- Keeps dust and oil mist out of a small connector housing where it is screwed to a flat aluminium wall.
- Datum: the housing's lower edge, on its centre line. The housing's back is 19 × 26.2 mm with 1.5 mm corners; a pocket, 14.3 × 19.3 mm and centred at 14.8 mm, leaves a frame to seal on.
- An M3 screw passes at 15.2 mm and a 2.5 mm dowel at 2.7 mm.
- An electrical header, 4.3 mm wide and 3.2 mm high, passes at 21.5 mm into a 13 × 5.6 mm opening in the wall.
- The screw is tightened to 0.45 N·m, about 750 N.
- The joint is opened whenever the connector is changed.
- 600 a year.

Oil mist points to NBR. Sheet of 0.5 mm is enough between two milled faces: the screw's 750 N on a frame of about 220 mm² is 3.4 MPa, which I expect to squeeze it by about a fifth, to 0.4 mm.

The outline follows the housing's back, so the whole frame is covered and the gasket can be laid on by eye. The header's window is 8 × 4.6 mm, which clears it by 0.7 mm above and below. The screw has a 3.4 mm hole. The dowel's hole is 2.6 mm, close enough to hold the gasket in place while the housing is fitted.

Below the dowel only 1.4 mm of rubber remains. A laser cuts this without pushing the web aside, and needs no tool for 600 pieces a year.

The model, in build123d:

```python
"""Block gasket. Lies flat; y = 0 at the block's underside."""

from build123d import *

CLEAR = {2: 2.4, 3: 3.4, 4: 4.5, 6: 6.6}
PLUG_Z = 34.3
WINDOW_CORNER = 2
BLOCK_W = 19
BLOCK_H = 26.2
BLOCK_CORNER = 1.5
BLOCK_BOTTOM = 12.8
GASKET_T = 0.5
GASKET_WINDOW_W, GASKET_WINDOW_H, GASKET_PIN_HOLE = 8, 4.6, 2.6
BLOCK_SCREW_Z = 15.2
BLOCK_M = 3
BLOCK_PIN_Z = 2.7

with BuildPart() as gasket:
    with BuildSketch():
        with Locations((0, BLOCK_H / 2)):
            RectangleRounded(BLOCK_W, BLOCK_H, BLOCK_CORNER)
        with Locations((0, PLUG_Z - BLOCK_BOTTOM)):
            RectangleRounded(GASKET_WINDOW_W, GASKET_WINDOW_H, WINDOW_CORNER, mode=Mode.SUBTRACT)
        with Locations((0, BLOCK_SCREW_Z)):
            Circle(CLEAR[BLOCK_M] / 2, mode=Mode.SUBTRACT)
        with Locations((0, BLOCK_PIN_Z)):
            Circle(GASKET_PIN_HOLE / 2, mode=Mode.SUBTRACT)
    extrude(amount=GASKET_T)

result = gasket.part
```
